An arm swings a small trough under a lathe's spindle to catch the finished part, then lifts it until the part rolls out over the front edge. Both ends of the trough are open and need closing.

- Datum: the spindle axis, with the trough swung in. The outside of its section runs through these points (to the rear, up): (−110, −81), (−40, −140), (40, −140), (75, −75).
- The trough is steel sheet, 136 long between its ends.
- Parts are up to 60 in diameter, 100 long and 2.5 kg. They arrive along the spindle axis, over one end. As the jaws open, a spring ejector in the chuck pushes them 20 along the axis, out to the jaws' tips, with 90 N falling to 40 N, and then they drop.
- The chuck's jaws stop 8 from the end of the trough.
- The part must not slip out sideways, either in the fall or while it rolls out.
- Coolant and sharp chips come with it.
- Make 120 a year.

The end at the chuck has to stop a part from sliding out, yet let it pass overhead. I cut it to the trough's own section and close it with a straight top edge from rim to rim. Under the spindle axis that edge lies 77 down. A part of 60 diameter reaches 30 down, so it passes with 47 to spare.

The end away from the chuck has to be higher, or it wouldn't hold the part in the fall. The ejector's 1.3 J (65 N on average over 20) give 2.5 kg up to 1.0 m/s, and a lighter part more. Falling those 47 takes 0.1 s, in which the part flies up to 100 on, but the far end is only 136 + 8 − 100 = 44 from its nose. So that end has a tongue, 60 wide at its top, centred under the spindle axis and rising to it, 77 above the edge of the other end. The part only falls from the axis, so its middle can't pass over the top. The program builds this end; half of the 120 are cut without the tongue, for the chuck's side.

The tongue's sides run out to the trough's rims. The 1.3 J of a part 60 thick strike it with up to 1.8 kN, 38 above the rims, and bend the sheet, 185 wide there, to 560 N/mm². If the tongue were 60 wide all the way down, that would be 1030. How far parts spring back from the tongue is to be tested.

Both ends are S700MC, 2 thick, laser-cut and flat. It yields at 700 N/mm², where S235 would stay bent after the first knocks. Each end is laid against the trough's edges from outside and welded on. This keeps the full 136 free for a part 100 long, and takes only 2 of the 8 in front of the jaws, so 6 remain.

On the outlet side the end follows the sloping wall right up to its rim, and so guides the part until it leaves. How the sheet bears the knocks of 2.5 kg parts is to be tested.

The part in FreeCAD (millimetres):

```python
"""Bucket end: closes the trough on the side away from the chuck.

Drawn with the trough swung in: y to the rear, z up, x along the spindle axis from the middle of the plate.
The origin is the arm's pivot, 490 in front of the spindle axis and 210 below it.
"""

import FreeCAD as App
import Part
from FreeCAD import Vector

T = 2
BUCKET = [(380, 129), (450, 70), (530, 70), (565, 135)]
TONGUE = [(520, 210), (460, 210)]  # up to the spindle axis, stops the ejected part; [] for the end at the chuck

corners = [Vector(-T / 2, y, z) for y, z in BUCKET + TONGUE]
profile = Part.Face(Part.makePolygon(corners + corners[:1]))
end = profile.extrude(Vector(T, 0, 0))

result = end
Part.show(result)
```
